In a spraying drone's motor the propeller is screwed to a rotor bell. This part ties the bell to the bearings and centres the propeller.

Heights z in mm from the motor's mounting face:

- Two ball bearings with 12 bore. The lower one's underside is at z = 4, the upper one's top at z = 24. Their inner rings turn with the part.
- The bell has a 12 bore from z = 24 to 35, then a recess 17.5 wide up to its top face at z = 37.
- The propeller's hub lies on that face and has an 8 bore.
- Free space below the lower bearing: down to z = −2, 24 wide.
- The propeller pulls up with 210 N, at up to 4,300 rpm.
- The bell drives the propeller directly, so no drive torque passes here.
- Spray and rain reach it. 1,600 a year.

The pull must get from the bell to the bearings without relying on a press fit alone. So the shaft has a head, 17 mm across and 2 mm thick, that fills the bell's recess: the bell lifts against it. At the other end a circlip in an 11.5 mm groove bears on the underside of the lower bearing. Even at the groove, 210 N over 104 mm² is only 2 MPa.

The journal is 12.005 mm, a light press for the turning rings. Above the bearings the diameter steps up to 12.04 mm, which holds the bell tight and true. The larger seat never has to pass through a bearing.

A 7.94 mm nose, 4 mm high, centres the hub.

Everything is round, so it is turned: journal, press seat and groove in one set-up, the nose in a second. Stainless 303 cuts freely and needs no coating on the fits.

CAD program (build123d, mm):

```python
"""Motor shaft."""

import math
from build123d import *

MOTOR_H = 37
BEARING = (12, 28, 8)  # 6001
BEARING_Z = (4, 16)
JOURNAL = BEARING[0] + 0.005
SHAFT_HEAD, SHAFT_HEAD_T, SHAFT_PILOT, SHAFT_PILOT_H, SHAFT_END, SHAFT_PRESS = 17, 2, 8, 4, 1.7, 0.04
CLIP_GROOVE, CLIP_T = 11.5, 1  # DIN 471


def sin(a):
    return math.sin(math.radians(a))


def tan(a):
    return math.tan(math.radians(a))


def outline(points, plane=Plane.XY, radius=0):
    """A face through the corners (u, v) or (u, v, radius) on a plane."""
    stops = []
    for before, here, after in zip(points[-1:] + points[:-1], points, points[1:] + points[:1]):
        p, r = Vector(here[:2]), here[2] if len(here) > 2 else radius
        a, b = (Vector(before[:2]) - p).normalized(), (Vector(after[:2]) - p).normalized()
        half = a.get_angle(b) / 2
        stops.append([p + a * (r / tan(half)), p + (a + b).normalized() * (r / sin(half) - r), p + b * (r / tan(half))] if r else [p])
    edges = []
    for here, after in zip(stops, stops[1:] + stops[:1]):
        if len(here) == 3:
            edges.append(Edge.make_three_point_arc(*here))
        if (here[-1] - after[0]).length > 1e-6:
            edges.append(Edge.make_line(here[-1], after[0]))
    face = Face(Wire(edges))
    return plane * (face if face.normal_at().Z > 0 else -face)


BELL_FOOT = BEARING_Z[1] + BEARING[2]
SHAFT_R, CLIP_Z = BEARING[0] / 2, (BEARING_Z[0] - CLIP_T - 0.1, BEARING_Z[0])
SHAFT_STEM = [(SHAFT_R - 0.3, SHAFT_END), (JOURNAL / 2, SHAFT_END + 0.3), (JOURNAL / 2, BELL_FOOT + 0.3), (SHAFT_R + SHAFT_PRESS / 2, BELL_FOOT + 1), (SHAFT_R + SHAFT_PRESS / 2, MOTOR_H - SHAFT_HEAD_T), (SHAFT_HEAD / 2, MOTOR_H - SHAFT_HEAD_T), (SHAFT_HEAD / 2, MOTOR_H)]
SHAFT_NOSE = [(SHAFT_PILOT / 2 - 0.53, MOTOR_H + SHAFT_PILOT_H), (SHAFT_PILOT / 2 - 0.03, MOTOR_H + SHAFT_PILOT_H - 0.5), (SHAFT_PILOT / 2 - 0.03, MOTOR_H)]

with BuildPart() as shaft:
    revolve(outline([(0, SHAFT_END), *SHAFT_STEM, *SHAFT_NOSE[::-1], (0, MOTOR_H + SHAFT_PILOT_H)], Plane.XZ), Axis.Z)
    revolve(outline([(r, z) for r, zs in ((CLIP_GROOVE / 2, CLIP_Z), (SHAFT_R + 1, CLIP_Z[::-1])) for z in zs], Plane.XZ), Axis.Z, mode=Mode.SUBTRACT)

result = shaft.part
```
